Users shut and open a freeze dryer's door with this handle, turning it a quarter turn with up to 50 N and then pulling the door open by it. Its hub runs on a flat washer 10 mm in front of the door, and from that face a 9.94 mm shaft enters by 19 mm, held by a 4 × 20 mm spring pin 10 mm in; the handle points square to the pin. Fingers in gloves need 30 mm behind the grip, nothing may reach more than 110 mm from the shaft's axis, and 150 are needed a year for wet hands in a work room.

Grip, hub and shaft seat are one piece of aluminium 6061, milled from a block and powder-coated black. That leaves no joint between them to work loose. The bore, the cross hole and the hub's face on the washer are masked before coating: even 0.06 mm of powder on the wall would narrow the 10 mm bore to 9.88 mm, and the 9.94 mm shaft would not go in.

The arm reaches 106 mm from the axis, so 50 N at its end gives 5.3 N·m. It is 10 mm thick and tapers from 24 to 14 mm. The hardest case is pulling the door: beside the hub, 50 × 95 / (23 × 10² / 6) = 12 MPa, far below what the alloy bears.

The 22 mm hub lifts the arm's underside 22 mm, which with the 10 mm below the hub gives 32 mm for fingers. Its 10 mm bore is 21 mm deep, so the shaft does not touch the bottom, and the top stays closed. The 4 mm cross hole goes right through the hub, and the 20 mm pin ends 1 mm below the surface on each side.

Upper edges are rounded by 2 mm and the tip by 8 mm for the hand.

CAD program (CadQuery, mm):

```python
"""Latch lever."""

from math import asin, cos, sin
import cadquery as cq

LEVER_L, LEVER_ROOT, LEVER_TIP, LEVER_EDGE, LEVER_NOSE = 106, 24, 14, 2, 8
LEVER_H, LEVER_T, HUB_D, HUB_BORE_L, CROSS_D, CROSS_Z = 32, 10, 22, 21, 4, 10
SPINDLE_D = 10

angle = asin((LEVER_ROOT - LEVER_TIP) / 2 / LEVER_L)
flank_x, flank_y = LEVER_ROOT / 2 * cos(angle), -LEVER_ROOT / 2 * sin(angle)

lever = (
    cq.Workplane("XY")
    .workplane(offset=LEVER_H)
    .moveTo(-LEVER_TIP / 2, -LEVER_L)
    .lineTo(LEVER_TIP / 2, -LEVER_L)
    .lineTo(flank_x, flank_y)
    .threePointArc((0, LEVER_ROOT / 2), (-flank_x, flank_y))
    .close()
    .extrude(-LEVER_T)
    .faces(">Z")
    .edges("not <Y")
    .fillet(LEVER_EDGE)
)

# the tip curves back toward the door
side = (
    cq.Workplane("YZ")
    .moveTo(-LEVER_L, 0)
    .lineTo(LEVER_L, 0)
    .lineTo(LEVER_L, LEVER_H)
    .lineTo(-LEVER_L + LEVER_NOSE, LEVER_H)
    .tangentArcPoint((-LEVER_L, LEVER_H - LEVER_NOSE), relative=False)
    .close()
    .extrude(LEVER_ROOT, both=True)
)

hub = cq.Workplane("XY").circle(HUB_D / 2).extrude(LEVER_H - LEVER_T)
cross_hole = (
    cq.Workplane("YZ")
    .center(0, CROSS_Z)
    .circle(CROSS_D / 2)
    .extrude(HUB_D, both=True)
)

result = (
    lever.intersect(side)
    .union(hub)
    .faces("<Z")
    .workplane(origin=(0, 0, 0))
    .cboreHole(SPINDLE_D - 0.2, SPINDLE_D, HUB_BORE_L, HUB_BORE_L + 1)
    .cut(cross_hole)
)
```
